Slack optical fibre is wound by hand round this part, which stands on the floor of a drawer on one M4 stud reaching 8.8 mm above that floor, under a 9 mm washer and a lock nut. No fibre may bend tighter than 30 mm radius or spring off when the drawer is slammed; cables arrive along two parallel lines, 30 mm to either side of the stud, and should run straight onto this part. There is 50 mm free to each side of the stud and 38 mm above the floor, and with two in each product the yearly need is 8,000.

The drum's radius is settled by the fibre and by the arriving lines: 30 mm at its foot, so cables meet it on a tangent. It can't be smaller, and a larger one would push them aside.

The part is a round cup moulded in ABS, open at the top, with a 2 mm wall and floor. The cup gives a driver access to the nut, and the 2 mm floor with the washer leaves enough of the stud for it.

Four tabs, 14 mm wide, reach out to 45 mm radius at the rim and hold the turns down. They leave 18 mm of winding height below them, and the gaps between them let fibre be laid in from above.

The mould parts at the top of the tabs. The drum widens upward by 1 degree inside and out, so both halves draw and the radius never falls below 30 mm.

The part in CadQuery (millimetres):

```python
"""Spool. A round cup; the fibre runs round it under four tabs."""

import cadquery as cq

M4_CLEAR = 4.5
BLEND = 0.6
SPOOL_R = 30
SPOOL_H = 20
SPOOL_WALL = 2
SPOOL_TAB_AT, SPOOL_TAB = 36, (18, 14, 3)

tab_length, tab_width, tab_corner = SPOOL_TAB

tabs = (
    cq.Workplane("XY", origin=(0, 0, SPOOL_H))
    .polarArray(SPOOL_TAB_AT, 0, 360, 4)
    .rect(tab_length, tab_width)
    .extrude(-SPOOL_WALL)
    .edges("|Z")
    .fillet(tab_corner)
)

cavity = (
    cq.Workplane("XY", origin=(0, 0, SPOOL_WALL))
    .circle(SPOOL_R - SPOOL_WALL)
    .extrude(SPOOL_H - SPOOL_WALL, taper=-1)
    .faces("<Z")
    .edges()
    .fillet(BLEND)
)

spool = (
    cq.Workplane("XY")
    .circle(SPOOL_R)
    .extrude(SPOOL_H, taper=-1)
    .union(tabs)
    .cut(cavity)
    .faces("<Z")
    .workplane(origin=(0, 0, 0))
    .hole(M4_CLEAR)
)

result = spool
```
